A NEMA 23 stepper stands shaft down on this plate and drives a force tester's lifting screw through a toothed belt. The motor has a 38.1 mm pilot, four holes on a 47.14 mm square and a body 57 mm square. Four posts with M4 threads in their upper ends carry the plate, at ±38 mm across the belt's run and ±20 mm along it from the motor's middle position. The motor must shift at least 4 mm each way along the run, to fit the belt over a flanged pulley and to tension it. A panel stands 35.8 mm behind the motor's middle position. At full current the belt pulls with about 105 N on top of its tension. One per machine, 100 machines a year.

Belt adjustment decides the layout. Four slots, 4.5 mm wide and 10 mm between end centres, let the whole plate slide 5 mm each way on its posts. The motor stays bolted to the plate and is never loosened for tensioning.

The plate is 92 x 60 mm. Along the belt it reaches 30 + 5 = 35 mm back at the end of its slots, just inside the panel. Across the belt the post screws lie at ±38 mm, clear of the motor's body, so a key reaches them from above.

The pilot bore is 38.15 mm, which centres the motor, and four M4 threads take its screws directly, with no nuts underneath near the belt. I mill it from 6061 at 6 mm, which gives those threads 1.5 diameters, and anodise it. The corners are R4.

The part in build123d (millimetres):

```python
"""Motor plate. The slots tension the belt. Origin: the motor's axis on the upper face."""

from build123d import *

HANGING = (Align.CENTER, Align.CENTER, Align.MAX)


def pair(a, b):
    return [(-a, b), (a, b)]


def four(a, b, middle=0):
    return pair(a, middle - b) + pair(a, middle + b)


CLEARANCE = {2.5: 2.9, 3: 3.4, 4: 4.5, 5: 5.5, 6: 6.6}
EDGE, LEAD_IN = 0.5, 0.3
PILOT_PLAY = 0.05
MOTOR_PILOT = 38.1
MOTOR_SCREWS = four(47.14 / 2, 47.14 / 2)
MOUNT_W, MOUNT_D, MOUNT_T, MOUNT_R, MOUNT_SLOT = 92, 60, 6, 4, 10  # pushed forward in its slots, the motor lets the belt over its pulley's flange
POSTS = four(38, 20)


def bored(d, depth, lead_in=0):
    Cylinder(d / 2, depth, align=HANGING, mode=Mode.SUBTRACT)
    if lead_in:
        Cone(d / 2, d / 2 + lead_in, lead_in, align=HANGING, mode=Mode.SUBTRACT)


def blank(outline, thickness, plane=Plane.XY, edge=EDGE):
    """A plate from plane along its normal, with the edges of both faces broken."""
    with BuildPart() as plate:
        extrude(plane * outline, thickness, dir=plane.z_dir)
        faces = plate.faces().filter_by(plane)
        chamfer([e for f in faces for e in f.outer_wire().edges()], edge)
    return plate.part


with BuildSketch() as outline:
    RectangleRounded(MOUNT_W, MOUNT_D, MOUNT_R)
with BuildPart() as plate:
    add(blank(outline.sketch, MOUNT_T, Plane.XY.offset(-MOUNT_T)))
    with BuildSketch():
        with Locations(POSTS):
            SlotCenterToCenter(MOUNT_SLOT, CLEARANCE[4], rotation=90)
    extrude(amount=-MOUNT_T, mode=Mode.SUBTRACT)
    bored(MOTOR_PILOT + PILOT_PLAY, MOUNT_T, EDGE)  # NEMA 23 pilot
    with Locations(MOTOR_SCREWS):
        bored(4, MOUNT_T, LEAD_IN)

result = plate.part
```
